A dulcimer's fretboard is glued along the soundboard from x = -9 to 726 mm (x from the nut's front), between a head and a tail cap that reach at least 20 mm above the soundboard. The strings lie at -7, 0 and 7 mm across. Frets are 1.2 mm wire staples with 6 mm legs, placed for a 721 mm scale at 2, 4, 5, 7, 9, 10, 12, 14, 16, 17, 19, 21, 22, 24, 26, 28 and 29 semitones; sixteen span 15 mm and the fourth 21.4 mm, all from a line 10.7 mm off centre. Nut and saddle are loose strips 5.5 mm thick, and string ramps in the head begin 18 mm above the soundboard. A strummer needs 10 mm below the strings over 80 mm near the tail, where they run 4.8 mm above the playing face. Slots 13 mm wide in the soundboard, between x = 35 and 570, should open into the board. Keep it light; 60 a year.

The long staple sets the width: 21.4 mm between legs and 1.8 mm outside each gives 25 mm. The board is cherry, 20 mm high, routed from a planed bar, with the slots and all 34 fret holes cut from one zero because they set the tuning.

Fret holes are 1.25 mm across and 7 mm deep, with countersinks for the staples' bends. The legs are glued, since driving them so near the edge could split it.

A channel 13 mm wide and 11 mm high runs underneath from x = 30 to 575. It saves about 47 g, opens to the box, and leaves 2 mm below the holes above it.

The strum hollow is 8 mm deep, which gives 12.8 mm below the strings, and starts beyond the channel's end. Slots for nut and saddle are 5.8 mm wide and 2.5 mm deep, so both lift out. Behind the nut the top slopes down to the head's ramp.

CAD program (CadQuery, mm):

```python
"""Fretboard."""

import cadquery as cq

HEAD_X, TAIL_X, BOX_H = -9, 726, 48
BOARD_W, BOARD_H = 25, 20
HOLLOW_X, HOLLOW_DEPTH, HOLLOW_R, HOLLOW_LIP_R = (597, 616, 699, 715), 8, 30, 10
CHANNEL_X, CHANNEL_W, CHANNEL_H = (30, 575), 13, 11
SCALE = 721
SEMITONES = (2, 4, 5, 7, 9, 10, 12, 14, 16, 17, 19, 21, 22, 24, 26, 28, 29)  # a tempered diatonic row
FRET_X = [SCALE * (1 - 2 ** (-n / 12)) for n in SEMITONES]
LONG_FRET_X = FRET_X[3]
WIRE_D, SHORT_SPAN = 1.2, 15  # a staple's bends have the wire's diameter as their radius
LONG_SPAN = BOARD_W - 3 * WIRE_D
LEG_Y = -LONG_SPAN / 2
LEG_HOLE_DEPTH = 7
LEG_PLAY = 0.05
LEG_SINK = 1.7  # wire diameters across the countersink that takes a bend
BRIDGE_T, BRIDGE_SEAT = 5.5, 2.5
SLOT_W = BRIDGE_T + 0.3  # nut and saddle lift out; the strings press them down and against the walls nearest the frets
RAMP_Z = 66


def hollow_line():
    """The strum hollow from the side, in x and the height above the fretboard's underside."""
    low = BOARD_H - HOLLOW_DEPTH
    return list(zip(HOLLOW_X, (BOARD_H, low, low, BOARD_H)))


LEG_HOLES = [(x, y) for x in FRET_X for y in (LEG_Y, LEG_Y + (LONG_SPAN if x == LONG_FRET_X else SHORT_SPAN))]

hollow = hollow_line()
board = (
    cq.Workplane("XZ")
    .polyline([
        (HEAD_X, 0),
        (TAIL_X, 0),
        (TAIL_X, BOARD_H),
        *reversed(hollow),
        (-BRIDGE_T, BOARD_H),
        (HEAD_X, RAMP_Z - BOX_H),
    ])
    .close()
    .extrude(BOARD_W / 2, both=True)
)
for (x, z), radius in zip(hollow, (HOLLOW_LIP_R, HOLLOW_R, HOLLOW_R, HOLLOW_LIP_R)):
    board = board.edges(cq.selectors.NearestToPointSelector((x, 0, z))).fillet(radius)

bridge_slots = (
    cq.Workplane("XZ")
    .pushPoints([(-SLOT_W / 2, BOARD_H), (TAIL_X - SLOT_W / 2, BOARD_H)])
    .rect(SLOT_W, 2 * BRIDGE_SEAT)
    .extrude(BOARD_W / 2, both=True)
)
channel = (
    cq.Workplane("XY")
    .center(sum(CHANNEL_X) / 2, 0)
    .slot2D(CHANNEL_X[1] - CHANNEL_X[0], CHANNEL_W)
    .extrude(CHANNEL_H)
)

result = (
    board.cut(bridge_slots)
    .cut(channel)
    .copyWorkplane(cq.Workplane("XY", origin=(0, 0, BOARD_H)))
    .pushPoints(LEG_HOLES)
    .cskHole(WIRE_D + LEG_PLAY, LEG_SINK * WIRE_D, 90, depth=LEG_HOLE_DEPTH)
)
```
